Please design the front end of a servo motor: it bolts to the machine and carries the front bearing. The datum is the mounting face, with distances toward the motor.

The machine plate has a 50 mm bore for a 50 h7 pilot, up to 3 mm high, and four M5 threads on a 70 mm circle at 45 degrees. Bolt heads are tightened from the motor side. The bearing measures 15 x 35 x 11, occupies -1 to 10, and goes in from the motor side. It loads its seat with 236 N radially and 70 N toward the motor.

At 12 mm the stator housing begins: 62 mm square, bored 55 mm, with M3 threads 9.5 deep at (±27, ±15.6). A groove along each of its corners lets the M5 bolts and their key pass; it starts 19.5 mm from both centre lines and has a 6 mm inner radius. The winding starts at 15.7. The rotor runs with an air gap of only 0.45 mm, so bearing and housing bore must share one axis. Peak torque is 3.82 Nm. The joint to the housing gets hosed. Quantity: 20,000 a year.

At 20,000 a year a die casting in A380 pays for its tool, and every cast shape here draws along the shaft. The fits are then turned. The bearing seat and the 55 mm spigot are cut in one chucking, which protects the air gap.

The flange is 6 mm thick, 62 mm square, with corners trimmed to 80 mm. Behind it the neck has corner grooves that leave the M5 heads free. The bearing sits against a lip bored to 30 mm. Thrust toward the motor is taken by a retaining ring in a groove 37 mm across and 1.6 mm wide. The seat's boss is about 41 mm outside, and a ring-shaped hollow round it saves metal and avoids a thick section.

Four M3 screws enter from the front. Their seats are 3.5 mm deep, so 3 mm heads lie 0.5 mm below the mounting face. Each carries 3.82 Nm / (4 × 31.2 mm) = 31 N at peak torque. A groove in the spigot squeezes a 1 mm O-ring by a fifth.

The part in build123d (millimetres):

```python
"""Front shield."""

from functools import cache
from build123d import *

FRAME = 62
HALF = FRAME / 2
FLAT = 19.5                 # half the flat between two corner grooves
GROOVE_R, EDGE_R = 6, 1
HOUSING_Z = 12
LOBE_A, LOBE_B = 27, 15.6   # screws stand in the lobes beside the grooves
TIES = [(i * LOBE_A, j * LOBE_B) for i in (1, -1) for j in (1, -1)]
M3_CLEAR = 3.4
M3_SEAT_D = 6
REGISTER_D, SPIGOT_H, SPIGOT_PLAY, SPIGOT_BORE = 55, 3, 0.04, 51
SEAL_AT = 0.6
SEAL_W = 1.3
SEAL_DEPTH = 0.8
LEAD_IN = 0.3
STOCK = 0.5                 # machining stock on the die castings
FLANGE_T, FLANGE_CORNER_D = 6, 80
PILOT_D, PILOT_H = 49.99, SPIGOT_H      # 50 h7
BOLT_CIRCLE, BOLT_HOLE = 70, 6          # for M5 bolts
FRONT_SEAT, FRONT_DRAFT = 3.5, 1.4      # screw heads lie under the face
FRONT_BEARING, FRONT_BEARING_Z = (15, 35, 11), -1       # 6202-2RS C3
FRONT_LIP_D, FRONT_BOSS_D, FRONT_BOSS_END, FRONT_WEB = 30, 41, 13.5, 2
RING_GROOVE_D = 37
RING_GROOVE_W = 1.6
UP = (Align.CENTER, Align.CENTER, Align.MIN)


def half_section(corners, rounded=(), radius=1):
    """Section through (diameter, z) corners, to revolve about Z; the corners numbered in rounded get the radius."""
    with BuildSketch(Plane.XZ) as s:
        Polygon(*[(d / 2, z) for d, z in corners], align=None)
        if rounded:
            fillet([s.vertices().sort_by_distance((corners[k][0] / 2, corners[k][1], 0))[0] for k in rounded], radius)
    return s.sketch


def frame_outline(z=0):
    """The square frame with a groove at each corner, through which a key reaches the mounting bolts."""
    with BuildSketch(Plane.XY.offset(z)) as s:
        Rectangle(FRAME, FRAME)
        with GridLocations(2 * FLAT + HALF, 2 * FLAT + HALF, 2, 2):
            RectangleRounded(HALF, HALF, GROOVE_R, mode=Mode.SUBTRACT)
        fillet([v for v in s.vertices() if max(abs(v.X), abs(v.Y)) > HALF - 0.01], EDGE_R)
    return s.sketch


def frame_body(z, length, angle):
    """The frame from its parting at z over a length (negative: forward), with draft."""
    with BuildPart() as p:
        extrude(frame_outline(z), length)
        draft(p.faces().filter_by(Axis.Z, reverse=True), Plane((0, 0, z), z_dir=(0, 0, length)), angle)
    return p.part


def cast_spigot(d, face, way):
    """A spigot as cast, with stock, draft and a radius at its root; it stands on a face toward way (1 or -1)."""
    corners = [(0, 0), (d + 3.6, 0), (d + 3.6, STOCK), (d + 1.2, STOCK), (d + 0.8, SPIGOT_H + STOCK), (0, SPIGOT_H + STOCK)]
    return half_section([(d, face + way * z) for d, z in corners], (3,), 0.8)


def spigot_cut(bore, face, way):
    """What the lathe takes round a spigot that stands on a face toward way (1 or -1): face, O-ring groove, lead-in, end."""
    d, floor = bore - SPIGOT_PLAY, bore - 2 * SEAL_DEPTH
    corners = [(90, 0), (d, 0), (d, SEAL_AT), (floor, SEAL_AT), (floor, SEAL_AT + SEAL_W), (d, SEAL_AT + SEAL_W), (d, SPIGOT_H - LEAD_IN),
               (d - 2 * LEAD_IN, SPIGOT_H), (bore - 7, SPIGOT_H), (bore - 7, SPIGOT_H + 1), (90, SPIGOT_H + 1)]
    return half_section([(d, face + way * z) for d, z in corners])


@cache
def front_shield_casting():
    bore, top = FRONT_BEARING[1], HOUSING_Z + SPIGOT_H + STOCK
    with BuildPart() as p:
        with BuildSketch(Plane.XY.offset(-STOCK)):
            Rectangle(FRAME, FRAME)
            Circle(FLANGE_CORNER_D / 2, mode=Mode.INTERSECT)
        extrude(amount=FLANGE_T + STOCK)
        draft(p.faces().filter_by(Axis.Z, reverse=True), Plane.XY.offset(-STOCK), FRONT_DRAFT)
        add(frame_body(-STOCK, HOUSING_Z + 2 * STOCK, FRONT_DRAFT))
        revolve(cast_spigot(PILOT_D, 0, -1), Axis.Z)
        revolve(cast_spigot(REGISTER_D, HOUSING_Z, 1), Axis.Z)
        # cored bearing seat, and the ring-shaped room round its boss
        revolve(half_section([(0, -PILOT_H - STOCK), (FRONT_LIP_D - 0.6, -PILOT_H - STOCK), (FRONT_LIP_D - 1, FRONT_BEARING_Z + STOCK),
                              (bore - 1.8, FRONT_BEARING_Z + STOCK), (bore - 0.5, FRONT_BOSS_END + STOCK), (FRONT_BOSS_D, FRONT_BOSS_END + STOCK),
                              (FRONT_BOSS_D + 1.3, FRONT_WEB), (SPIGOT_BORE - 1.4, FRONT_WEB), (SPIGOT_BORE, top), (0, top)], (3, 6, 7)), Axis.Z, mode=Mode.SUBTRACT)
    return p.part


bore, ring_z = FRONT_BEARING[1], FRONT_BEARING_Z + FRONT_BEARING[2]
with BuildPart() as p:
    add(front_shield_casting())
    revolve(spigot_cut(REGISTER_D, HOUSING_Z, 1), Axis.Z, mode=Mode.SUBTRACT)
    # mounting face, pilot, bearing seat and the groove of its retaining ring
    revolve(half_section([(90, 0), (PILOT_D, 0), (PILOT_D, STOCK - PILOT_H), (PILOT_D - 2 * STOCK, -PILOT_H), (FRONT_LIP_D, -PILOT_H),
                          (FRONT_LIP_D, FRONT_BEARING_Z), (bore, FRONT_BEARING_Z), (bore, ring_z), (RING_GROOVE_D, ring_z),
                          (RING_GROOVE_D, ring_z + RING_GROOVE_W), (bore, ring_z + RING_GROOVE_W), (bore, FRONT_BOSS_END - STOCK),
                          (bore + 2 * STOCK, FRONT_BOSS_END), (FRONT_BOSS_D + 2, FRONT_BOSS_END), (FRONT_BOSS_D + 2, 20), (0, 20), (0, -5), (90, -5)]),
            Axis.Z, mode=Mode.SUBTRACT)
    with PolarLocations(BOLT_CIRCLE / 2, 4, 45):
        Hole(BOLT_HOLE / 2)
    with Locations(*TIES):
        Hole(M3_CLEAR / 2)
        Cylinder(M3_SEAT_D / 2, FRONT_SEAT, align=UP, mode=Mode.SUBTRACT)

result = p.part
```
